Light rain must stay out of a round motor-controller housing whose metal cap is also its heat sink. The housing's wall ends in a flat ring 57.8 mm inside and 62.2 mm outside; the cap's rim faces it, 57.3 mm inside and 62.2 mm outside, with a raised lip just within. The cap does not close on the housing: it seats on a circuit board, so the gap between the rings is 1.1 mm nominally but anything from 0.87 to 1.35 mm with the tolerances. Three M3 screws close the cap. The part should fill that gap all round and help pass heat from cap to housing, at up to 90 °C. The yearly need is 9,000.

The gap varies by almost half a millimetre, so thickness and softness matter more than anything else here. A 1.5 mm sheet is squeezed by 10% at the widest gap, 27% at the nominal one and 42% at the narrowest. A 1.2 mm sheet would not touch at 1.35 mm.

With only three screws, a firm rubber would bow the rim between them. I choose a very soft silicone filled with ceramic, about 50 Shore 00 and 3 W/m K. Over the 415 mm² where both rings meet it, 1.1 mm of it passes heat at about 0.9 K/W, so the housing's wall helps to cool the cap.

The outline follows the cap's rim, 57.3 by 62.2 mm, and the lip centres it during assembly. A plain flat ring needs no mould: it is cut from sheet on a steel-rule die.

CAD program (FreeCAD, mm):

```python
"""Cap seal. Soft heat-conducting sheet, squeezed by a quarter: it takes up the board's thickness, seals the cap and passes its heat on to the pod."""

import FreeCAD as App
import Part
from FreeCAD import Vector

POD_D = 63
POD_WALL = 2.2
CAP_SEAL_T = 1.5
POD_ROOM_R = POD_D / 2 - 0.4 - POD_WALL
CAP_EDGE_R = POD_D / 2 - 0.4
CAP_LIP_R = POD_ROOM_R - 0.25
outside = 2 * CAP_EDGE_R
bore = 2 * CAP_LIP_R
length = CAP_SEAL_T

part = Part.makeCylinder(outside / 2, length)
part = part.cut(Part.makeCylinder(bore / 2, length + 2, Vector(0, 0, -1)))

result = part
Part.show(result)
```
